Left wall of a mower's front hood, which covers the oil cooler and hose connections and lifts straight off.

- Datum: x forward, y left from the machine's middle, z up from the ground, in mm.
- The hood's top sheet is welded inside it along (66, 832), (135, 856), (488, 860), (686, 773), (750, 560). The wall's outside lies at y = 150.
- Behind is an upright wall at x = 66, with M6 threads at y = 167, z = 660 and 790.
- Below is a deck at z = 560, with M8 threads at y = 169, x = 585 and 725.
- Three hose plugs end at y = 145. Their sockets come from outside at z = 748: 46 across at x = 506, 28 at 446 and 38 at 390.
- A lamp sits outside on an M8 bolt at (645, 630). Its cable crosses the wall near (362, 631).
- An edge frame is riveted on at (150, 840), (485, 847), (712, 650) and (335, 685).
- Branches and rain. 60 a year.

All four fixing threads lie outside the wall, so the flanges turn outward: 30 mm at the back and 32 mm at the foot. Tools then reach all four screws from outside. The part is 2 mm DC01, laser-cut, folded twice and powder-coated.

The plugs stop 3 mm short of the wall's inner face at y = 148. Once the hoses are off, the hood rises past them. One slot, 54 mm high and 170 mm long, takes all three sockets and leaves 4 mm round the largest. Three separate holes would leave thin bridges between them.

An arch of 240 mm radius about (335, 420) is cut from the lower edge. Its crown at z = 660 lets the lamp's cable out without a grommet, and about 65 mm of sheet remain between it and the slot.

Holes are 9 mm for M8, 6.6 mm for M6 and 5.3 mm for the rivets.

The model, in CadQuery:

```python
"""Nose side left."""

import math
import cadquery as cq

CLEAR = {3: 3.4, 4: 4.5, 6: 6.6, 8: 9, 10: 11, 12: 13.5, 14: 15.5, 16: 17.5}
PANEL_T, PANEL_R = 2, 2
PANEL_RIVET_HOLE = 5.3
SHELF_X = (-610, 66)
DECK_Z = 560
BULKHEAD_X = SHELF_X[1]
NOSE_Y = 150
NOSE_LINE = [(BULKHEAD_X, 832), (135, 856), (488, 860), (686, 773), (750, DECK_Z)]
ARCH = (335, 420)
ARCH_R = 240
TRIM_RIVETS = [(150, 840), (485, 847), (712, 650), (335, 685)]
NOSE_FOOT_BOLTS, NOSE_SCREWS, NOSE_LAMP = [(585, 169), (725, 169)], (660, 790), (645, 630)
COUPLERS = [(506, 748), (390, 748), (446, 748)]  # return, pressure and drain

CORNER = 3
BEND_R = PANEL_R + PANEL_T  # outside radius of the folds
INNER_Y = NOSE_Y - PANEL_T
FOLD_Y = INNER_Y + BEND_R  # where the flat of each flange starts
FOOT_X, FOOT_Y = 555, INNER_Y + 32
BACK_Z, BACK_Y = 620, INNER_Y + 30


def slope(a, b):
    """Rise of the line a to b in the side view."""
    return (b[1] - a[1]) / (b[0] - a[0])


def bend(plane, origin, length):
    """A quarter bend around the origin, extruded along the fold."""
    c = math.sqrt(0.5)
    return (
        cq.Workplane(plane, origin=origin)
        .moveTo(-BEND_R, 0)
        .threePointArc((-BEND_R * c, -BEND_R * c), (0, -BEND_R))
        .lineTo(0, -PANEL_R)
        .threePointArc((-PANEL_R * c, -PANEL_R * c), (-PANEL_R, 0))
        .close()
        .extrude(length)
    )


# the side sheet, set back from its two folds
fold_x, fold_z = BULKHEAD_X + BEND_R, DECK_Z + BEND_R
front_x = NOSE_LINE[4][0] + BEND_R / slope(NOSE_LINE[3], NOSE_LINE[4])
outline = [
    (fold_x, NOSE_LINE[0][1] + BEND_R * slope(NOSE_LINE[0], NOSE_LINE[1])),
    *NOSE_LINE[1:4],
    (front_x, fold_z),
    (ARCH[0] + BEND_R / slope((ARCH[0], DECK_Z), (200, BACK_Z)), fold_z),
    (200, BACK_Z),
    (fold_x, BACK_Z),
]
face = (
    cq.Workplane("XZ", origin=(0, NOSE_Y, 0))
    .polyline(outline)
    .close()
    .extrude(PANEL_T)
    .edges("|Y")
    .filter(lambda e: 100 < e.Center().x < 700 and e.Center().z > 600)
    .fillet(CORNER)
    .moveTo(*ARCH)
    .circle(ARCH_R)
    .cutBlind(PANEL_T)
    .pushPoints(TRIM_RIVETS)
    .circle(PANEL_RIVET_HOLE / 2)
    .cutBlind(PANEL_T)
    .pushPoints([NOSE_LAMP])
    .circle(CLEAR[8] / 2)
    .cutBlind(PANEL_T)
    .pushPoints([((COUPLERS[0][0] + COUPLERS[1][0]) / 2, COUPLERS[0][1])])
    .slot2D(COUPLERS[0][0] - COUPLERS[1][0] + 54, 54)
    .cutBlind(PANEL_T)
)

# the foot on the deck
foot_end = NOSE_LINE[4][0]
foot = (
    cq.Workplane("XY", origin=(0, 0, DECK_Z))
    .moveTo((FOOT_X + foot_end) / 2, (FOLD_Y + FOOT_Y) / 2)
    .rect(foot_end - FOOT_X, FOOT_Y - FOLD_Y)
    .extrude(PANEL_T)
    .edges("|Z and >Y")
    .fillet(CORNER)
    .pushPoints(NOSE_FOOT_BOLTS)
    .circle(CLEAR[8] / 2)
    .cutBlind(PANEL_T)
)

# the back flange on the bulkhead
back_top = NOSE_LINE[0][1]
back = (
    cq.Workplane("YZ", origin=(BULKHEAD_X, 0, 0))
    .moveTo((FOLD_Y + BACK_Y) / 2, (BACK_Z + back_top) / 2)
    .rect(BACK_Y - FOLD_Y, back_top - BACK_Z)
    .extrude(PANEL_T)
    .edges("|X and >Y")
    .fillet(CORNER)
    .pushPoints([(NOSE_Y + 17, z) for z in NOSE_SCREWS])
    .circle(CLEAR[6] / 2)
    .cutBlind(PANEL_T)
)

result = (
    face
    .union(bend("YZ", (FOOT_X, FOLD_Y, fold_z), front_x - FOOT_X))
    .union(bend("XY", (fold_x, FOLD_Y, BACK_Z), back_top - BACK_Z))
    .union(foot)
    .union(back)
)
```
